The rear of a humanoid's torso needs a removable panel, 20 a year, that carries the controls and lets heat out. Measure up from the underside of the torso floor. Floor and deck are 8 mm thick and have M3 threads at 4 and 217.5 mm, each at the middle and 90 mm to both sides. The side plates' outer faces are 246 mm apart, and the deck's top is at 221.5 mm. The battery lies 2 mm inside the panel, from 53 to 183 mm up. Two computers in front of it give off up to 95 W. The panel takes a 22 mm stop button, a 16 mm power button and a 16 mm charging socket, up to 36 mm deep. A hurried hand will strike the stop button. Fingers of 12 mm must not get in.

The panel carries little but its controls, so 1.5 mm of 5052 sheet is enough. It is milled flat, and a chamfer pass in the same setting breaks the edges of the upper face, since so limp a sheet is awkward to deburr afterwards. The cutter can't reach the lower edges: for these the sheet is turned over, laid flat and deburred by hand.

The controls are deeper than the 2 mm in front of the battery, so they go in the free band below it. Their row at 30 mm is midway between the floor's top and the pack. The stop button is in the middle, 26 mm above a screw and 22 mm above the floor's top; the floor's rear edge backs the panel up when the button is struck. The other two sit 50 mm to each side.

Thirty slots, 8 × 68 mm, open about 159 cm², 138 cm² of it behind the pack. They are too narrow for a finger. The upper row runs to 201 mm, 18 mm above the battery, where warm air from the computers can leave through the other 21 cm².

CAD program (CadQuery, mm):

```python
"""Torso back. Flat, in (x, height above the underside of the torso floor), with vents behind the battery and holes for the two buttons and the charging socket."""

import cadquery as cq

CLEAR = {2: 2.4, 2.5: 2.9, 3: 3.4, 4: 4.5, 5: 5.5, 6: 6.6, 8: 9.0}  # ISO 273, medium
SHOULDER_Z = 1320
TORSO_X = 120
TORSO_T = 3
FRAME_T = 8
FLOOR_Z = 1052
BEAM_FLAT = 46.5
DECK_Z = SHOULDER_Z - BEAM_FLAT - FRAME_T
BACK_SCREWS = (-90, 0, 90)
BACK_T, STOP_Z = 1.5, 1082
PANEL = {"Stop button": (0, 22, 36), "Power button": (50, 16, 22), "Charging socket": (-50, 16, 16)}  # across the back, thread, depth


top, half = DECK_Z + FRAME_T - FLOOR_Z, TORSO_X + TORSO_T
back = (
    cq.Workplane("XY")
    .box(2 * half, top, BACK_T, centered=(True, False, False))
    .edges("|Z")
    .fillet(3)
    .faces(">Z")
    .workplane(origin=(0, 0, 0))
    .pushPoints([(x, z) for x in BACK_SCREWS for z in (FRAME_T / 2, top - FRAME_T / 2)])
    .hole(CLEAR[3])
)
for x, d, _ in PANEL.values():
    back = back.faces(">Z").workplane(origin=(x, STOP_Z - FLOOR_Z, 0)).hole(d + 0.3)

back = (
    back.faces(">Z")
    .workplane(origin=(0, 128, 0))
    .rarray(14, 78, 15, 2)
    .slot2D(68, 8, 90)
    .cutThruAll()
)

result = back
```
